Six M3 × 8 button-head screws hold each of our rover's gearmotors against the inside of a printed plastic end wall, 3.8 mm thick. Tightened to 0.5 N m, their heads would sink into the plastic. I need a part that goes under the heads.

Datum: the motor shaft's axis, on the wall's outer face. The gearbox's centre is 7 mm off the shaft. The screws sit on a 31 mm circle about that centre, the first at 30° from the line through shaft and centre. A 12 mm boss round the shaft stands 2.7 mm out of the wall. The wall is flat to at least 20 mm from the gearbox's centre. A wheel turns 5 mm in front of it, and the heads are 1.65 mm high. The screws may enter the gearbox by 3 mm at most, or they touch the gears. 120 a year, outdoors.

The screws' length fixes the thickness within narrow limits. Less than 1.2 mm would let them in deeper than 3 mm, and more than 3.3 mm would put the heads into the wheel. At 2 mm they enter by 2.2 mm and clear the wheel by 1.35 mm.

Each screw pulls with about 0.5 / (0.2 × 0.003) = 830 N. Directly under a head that is some 50 MPa on the plastic. A 40 mm disc, as large as the flat allows, has about 1,080 mm² and brings the average down to 4.6 MPa.

Aluminium sheet is stiff enough at this thickness and doesn't rust. It is laser-cut in one pass: the disc, centred 7 mm off the shaft, a 12.4 mm hole for the boss and six of 3.4 mm. The narrowest strip, between the boss's hole and a screw's, is 2.2 mm. There are no bends.

The model, in build123d:

```python
"""Motor plate. Lies under the heads of a motor's six screws, and spreads their force over the holder's end wall."""

import math
from build123d import *

M3_CLEAR = 3.4
SHAFT_OFFSET = 7
BOSS_D = 12
MOTOR_PCD = 31
MOTOR_HOLES = 6
BOSS_HOLE = BOSS_D + 0.4
MOTOR_PLATE_D = 40
MOTOR_PLATE_T = 2


def polar(radius, degrees):
    return radius * math.cos(math.radians(degrees)), radius * math.sin(math.radians(degrees))


MOTOR_SCREWS = [Vector(SHAFT_OFFSET, 0) + Vector(polar(MOTOR_PCD / 2, 30 + k * 360 / MOTOR_HOLES)) for k in range(MOTOR_HOLES)]


def gearbox_holes():
    """For the 37 mm gearbox's face: its boss and six M3 screws."""
    with BuildSketch() as holes:
        Circle(BOSS_HOLE / 2)
        with Locations(*MOTOR_SCREWS):
            Circle(M3_CLEAR / 2)
    return holes.sketch


with BuildPart() as part:
    with BuildSketch():
        with Locations((SHAFT_OFFSET, 0)):
            Circle(MOTOR_PLATE_D / 2)
        add(gearbox_holes(), mode=Mode.SUBTRACT)
    extrude(amount=MOTOR_PLATE_T)

result = part.part
```
